The robot's deck covers need four extra screw points on the steel frame, and I'd like one part for all of them. That makes 200 a year.

Measure down from the covers' underside. Two points are at the side walls: the M4 cover screw sits 32 mm in from the wall's inner face. The other two are at the cross walls, which are 8 mm thick and end 8 mm below the cover; there the screw sits 7 mm to one side of the wall's mid-plane. Racks never rest on the covers, but allow 300 N at the screw for someone kneeling on the deck. Indoors, dry, with the odd spill.

One small tongue can serve both places if it is exactly as thick as the gap over the cross walls: 8 mm. At a side wall its end is welded to the wall's face; on a cross wall it lies flat on the top edge and is welded there. In both cases its upper face meets the cover.

On a cross wall the tongue's long side runs along the wall, and the thread passes only 7 − 4 − 2 = 1 mm from the wall's face. A weld all along that side would close the hole. It therefore goes across the square end and 20 mm along that side, which leaves 10 mm to the thread.

It is laser-cut from S355, like the frame it is welded to, 24 × 44 mm, with the M4 hole 32 mm from the square end. The other end has 6 mm corner radii. The side wall is the harder case: 300 N × 32 mm = 9.6 N m at the root, and 24 × 8² / 6 = 256 mm³ gives 38 MPa. The M4 thread runs right through. Its 3.3 mm core hole is less than half as wide as the plate is thick, too narrow for a clean laser cut, so it is drilled, and tapped after welding.

The model, in CadQuery:

```python
"""Deck tab, drawn as at the left side wall: z = 0 is its lower face and z = 8 the covers' underside; y runs outward from the robot's centre line."""

import cadquery as cq

DECK_Y = 403
RAIL_T = 8
SIDE_T = 6
SIDE_IN = DECK_Y - SIDE_T
DECK_SCREW_Y = 365

tab = (
    cq.Workplane("XY", origin=(0, DECK_SCREW_Y - 12, 0))
    .box(24, SIDE_IN - (DECK_SCREW_Y - 12), RAIL_T, centered=(True, False, False))
    .edges("|Z and <Y")
    .fillet(6)
    .faces(">Z")
    .workplane(origin=(0, DECK_SCREW_Y, RAIL_T))
    .hole(4)
)

result = tab
```
